- Closes the service opening on top of a robot's shoulder; it comes off when drive bands are renewed.
- The opening is Ø176, in a recess of Ø201 x 3 mm. Datum: the recess's axis and floor.
- Four M3 threads in that floor, on Ø188 at 45°, 135°, 225° and 315°.
- A cable bundle arches up to 10 mm below the floor's plane and must not be touched.
- A technician may lean on it with one hand, about 200 N.
- Clean room: the top should be flush and easy to wipe.
- 400 pieces a year.

A flat lid needs no more than a disc. I cut it by laser from 3 mm 5052 sheet, as thick as the recess is deep, so it lies flush. Ø200 leaves 0.5 mm all round for paint and easy removal.

The four M3 screws are countersunk, as any raised head would catch a wiping cloth. Their heads need 1.7 mm of the 3 mm. The holes are 6 mm from the rim. The laser can't cut a cone, so they are countersunk in a jig before painting.

With 200 N at the centre of the Ø176 opening, the disc sags by about 0.45 mm, far from the cables 10 mm below. So it needs neither ribs nor a bent edge.

CAD program (CadQuery, mm):

```python
"""Shoulder cap."""

import math
import cadquery as cq

CLEARANCE = {3: 3.4, 4: 4.5, 5: 5.5, 6: 6.6, 8: 9, 10: 11, 12: 13, 16: 17.5}
SUNK_HEAD = 2.24  # ISO 10642: head over thread diameter


def evenly(count, first=0):
    return [first + 360 * k / count for k in range(count)]


def around(radius, angles, x=0, y=0):
    return [(x + radius * math.cos(math.radians(a)), y + radius * math.sin(math.radians(a))) for a in angles]


CAP_T = 3
SHOULDER_CAP_D = 200
SHOULDER_CAP_SCREWS = around(94, evenly(4, 45))

result = (
    cq.Workplane("XY")
    .circle(SHOULDER_CAP_D / 2)
    .extrude(CAP_T)
    .faces(">Z")
    .workplane(origin=(0, 0, CAP_T))
    .pushPoints(SHOULDER_CAP_SCREWS)
    .cskHole(CLEARANCE[3], SUNK_HEAD * 3, 90)
)
```
